Dry housing for the three motors of a pool robot. Datum: pump axis; z = 0 at the face where the bottom cover seals.
- Two gearmotors: shafts along x at z 58, flange faces at x ±131, flanges 54 mm square, spigots 19 × 2 mm. Their brackets screw up against z 90 at (±110, ±29.5).
- Pump motor: shaft up, flange 66 mm square against z 97, screws at (±27, ±27), same spigot.
- Each 8 mm shaft needs two 8 × 19 × 7 lip seals.
- Cover screws: x ±35 and ±105 at y ±47; x ±143 at y ±22.
- Mounting screws, 4.2 mm: (±142, ±46).
- Pump duct rests on top at z 120, screws at (±46, ±20).
- M16 socket with a flat, on top at (68, −16).
- Filters begin at y ±54, drive couplings at x ±150.
- 0.5 bar outside, pool water to 35 °C; 5 N m peak from each gearmotor.
- 12,000 a year.

Every hole through the wall can leak, so only the shafts and the socket pass it. The screws of the pump motor and of the gearmotors' brackets enter blind bosses in the roof.

The box is injection moulded in PBT-GF30, open below, with 3.5 mm walls. As a simply supported strip, the 97 mm high side sees 0.75 × 0.05 × 97² / 3.5² = 29 MPa.

Moulded walls lean by 0.6°, which would tilt the gearmotors. They lie on ribs in the box's ends instead, moulded with at least 0.1 mm of stock and milled square, 262 mm apart.

Each seal seat is reamed to 19 mm and runs 16.5 mm out from the motor's face: 2 mm for the spigot, 14 mm for two seals and 0.5 mm spare. One bore thus centres both motor and seals. Side cores form the two lateral seats.

The 297 × 104 mm flange carries twelve cover screws, stiffened by ribs across it.

The model, in FreeCAD:

```python
"""Motor box. Open below; the face where the cover seals, z = 0 in the brief, is at Z = 30 here. The gearmotors lie against ribs in its ends, and all three motors hang from blind bosses in its roof,
so that only the shafts and the socket pass the wall."""

import FreeCAD as App
import Part
from FreeCAD import Vector
from math import radians, sqrt, tan

DRAFT = 0.6
PILOT = {2.9: 2.3, 3.5: 2.8, 4.2: 3.3}  # core holes for thread-forming screws
DRIVE_Z = 88
BOX, BOX_R, BOX_Z, BOX_WALL = (264.4, 72), 7, (30, 127), 3.5  # its room
BOX_FLANGE = (297, 104)
FLANGE_T = 4
MOTOR_X = 131
BOX_SCREWS = [(x, y) for x in (-105, -35, 35, 105) for y in (-47, 47)] + [(x, y) for x in (-143, 143) for y in (-22, 22)]
BOX_RIBS, BOX_RIB_PITCH = 7, 35
BOX_FEET, BOX_FOOT_T, MOTOR_BOLTS, PUMP_BOLTS, DUCT_POSTS = (142, 46), 6, 21, 27, (46, 20)
BRACKET_TOP = 32
BRACKET_SCREWS = (110, 29.5)
SEAL_D = 19
SEAL_L = 7
SPIGOT_H = 2
SOCKET, SOCKET_D, SOCKET_FLAT = (68, -16), 16, 1
DUCT_Z = 150
HERE = ((0, 0),)
UPRIGHT = App.Placement()
SIDES = [App.Placement(Vector(0, 0, DRIVE_Z), App.Rotation(Vector(0, 1, 0), a)) for a in (90, -90)]  # right and left; Z points outward


def lean(height, draft=DRAFT):
    return abs(height) * tan(radians(draft))


def both(x, y=0):
    return [(-x, y), (x, y)]


def corners(x, y):
    return both(x, -y) + both(x, y)


def peg(d, z0, z1, at=HERE, draft=DRAFT, on=UPRIGHT):
    """Round bosses or holes, d across at z0, that narrow towards z1."""
    height = abs(z1 - z0)
    way = on.Rotation.multVec(Vector(0, 0, 1 if z1 > z0 else -1))
    feet = [on.multVec(Vector(x, y, z0)) for x, y in at]
    if draft:
        return [Part.makeCone(d / 2, d / 2 - lean(height, draft), height, foot, way) for foot in feet]
    return [Part.makeCylinder(d / 2, height, foot, way) for foot in feet]


def taper(outline, z0, z1, at=HERE, inset=0, draft=DRAFT):
    """Drafted extrusions of an outline, which has its size at z0 and narrows towards z1."""
    wires = [outline(inset + lean(z - z0, draft)).translated(Vector(0, 0, z)) for z in (z0, z1)]
    prism = Part.makeLoft(wires, True, True)
    return [prism.translated(Vector(x, y, 0)) for x, y in at]


def oblong(width, length, radius=0):
    def outline(inset):
        x, y = width / 2 - inset, length / 2 - inset
        if not radius:
            return Part.makePolygon([Vector(x, y, 0), Vector(-x, y, 0), Vector(-x, -y, 0), Vector(x, -y, 0), Vector(x, y, 0)])
        r = max(radius - inset, 0.3)
        x, y = x - r, y - r
        centres = (Vector(x, y, 0), Vector(-x, y, 0), Vector(-x, -y, 0), Vector(x, -y, 0))
        arcs = [Part.makeCircle(r, c, Vector(0, 0, 1), 90 * i, 90 * i + 90) for i, c in enumerate(centres)]
        edges = []
        for arc, following in zip(arcs, arcs[1:] + arcs[:1]):
            edges += [arc, Part.makeLine(arc.Vertexes[-1].Point, following.Vertexes[0].Point)]
        return Part.Wire(edges)

    return outline


def fillet_top(solid, z, radius):
    return solid.makeFillet(radius, [e for e in solid.Edges if abs(e.CenterOfMass.z - z) < 0.01])


def join(part, bosses):
    return part.fuse(bosses).removeSplitter()


def screw_bosses(part, size, root, top, depth, at):
    """Bosses that stand from root to top, cored for thread-forming screws, with a lead-in."""
    way = 1 if top > root else -1
    part = join(part, peg(2 * size + 2 * lean(top - root), root, top, at))
    part = part.cut(peg(PILOT[size] + 0.1, top, top - way * depth, at))
    return part.cut(peg(size + 0.2, top, top - way * 0.6, at, 45))


BOX_TOP = BOX_Z[1] + BOX_WALL
BRACKET_SEAT_Z = DRIVE_Z + BRACKET_TOP
BRACKET_BOSSES = corners(*BRACKET_SCREWS)
PUMP_HOLES = corners(PUMP_BOLTS, PUMP_BOLTS)
SEAL_STACK = SPIGOT_H + 2 * SEAL_L + 0.5
box_outline, flange_outline = oblong(*BOX, BOX_R), oblong(*BOX_FLANGE, 6)
SEAT_Z, SEAT_W, SEAT_STOCK = (DRIVE_Z - 27, DRIVE_Z + 28), 6, 0.1


def d_shape(d, flat):
    def outline(inset):
        r, x = d / 2 - inset, flat - inset
        y = sqrt(r * r - x * x)
        start, end = Vector(x, y, 0), Vector(x, -y, 0)
        return Part.Wire([Part.Arc(start, Vector(-r, 0, 0), end).toShape(), Part.makeLine(end, start)])

    return outline


def socket_hole(thread):
    """The panel cut-out for a socket with a flat on its shank."""
    return d_shape(thread + 0.3, thread / 2 - SOCKET_FLAT + 0.15)


machined = True

mouth, roof = BOX_Z
room = fillet_top(taper(box_outline, mouth, roof)[0], roof, 1.2)
room = room.cut(taper(oblong(2 * (1 + SEAT_STOCK), SEAT_W), SEAT_Z[0], roof, corners(MOTOR_X + 1, MOTOR_BOLTS), draft=-DRAFT))
if machined:  # the ribs are milled square to the shafts
    reach = MOTOR_BOLTS + SEAT_W
    room = join(room, [Part.makeBox(2 * MOTOR_X, 2 * reach, SEAT_Z[1] - mouth, Vector(-MOTOR_X, -reach, mouth))])

box = fillet_top(taper(box_outline, mouth, BOX_TOP, inset=-BOX_WALL)[0], BOX_TOP, 3)
box = join(box, taper(flange_outline, mouth, mouth + FLANGE_T))
box = join(box, peg(7.2, mouth + FLANGE_T, mouth + 12, BOX_SCREWS))
box = join(box, peg(9, mouth + FLANGE_T, mouth + BOX_FOOT_T, corners(*BOX_FEET)))
box = join(box, taper(oblong(2, BOX_FLANGE[1] - 4), mouth + FLANGE_T, mouth + 10, [((k - BOX_RIBS // 2) * BOX_RIB_PITCH, 0) for k in range(BOX_RIBS)]))
for side in SIDES:
    box = join(box, peg(SEAL_D + 6.4, MOTOR_X + 2, MOTOR_X + SEAL_STACK, on=side))
box = join(box, peg(SEAL_D + 6.4, BOX_TOP, roof + SEAL_STACK))
box = box.cut(room).removeSplitter()
box = screw_bosses(box, 3.5, BOX_TOP, DUCT_Z, 18, corners(*DUCT_POSTS))
box = screw_bosses(box, 3.5, roof, BRACKET_SEAT_Z, 8.6, BRACKET_BOSSES)
box = join(box, peg(7.6, BOX_TOP, roof + 12, PUMP_HOLES))
box = box.cut(peg(PILOT[3.5] + 0.1, roof, roof + 9.6, PUMP_HOLES))
for side, start in [(side, MOTOR_X) for side in SIDES] + [(UPRIGHT, roof)]:  # reamed seats for lip seals 8 x 19 x 7
    box = box.cut(peg(SEAL_D if machined else SEAL_D - 0.15, start + SEAL_STACK, start - 1, draft=0 if machined else DRAFT, on=side))
    box = box.cut(peg(SEAL_D + 1, start + SEAL_STACK, start + SEAL_STACK - 0.6, draft=45, on=side))
box = box.cut(taper(socket_hole(SOCKET_D), roof, BOX_TOP, [SOCKET], draft=-1))  # the flat clocks the socket
box = box.cut(peg(PILOT[3.5] + 0.1, mouth, mouth + 10.2, BOX_SCREWS))
box = box.cut(peg(4.6, mouth, mouth + BOX_FOOT_T, corners(*BOX_FEET), -1))

result = box.removeSplitter()
Part.show(result)
```
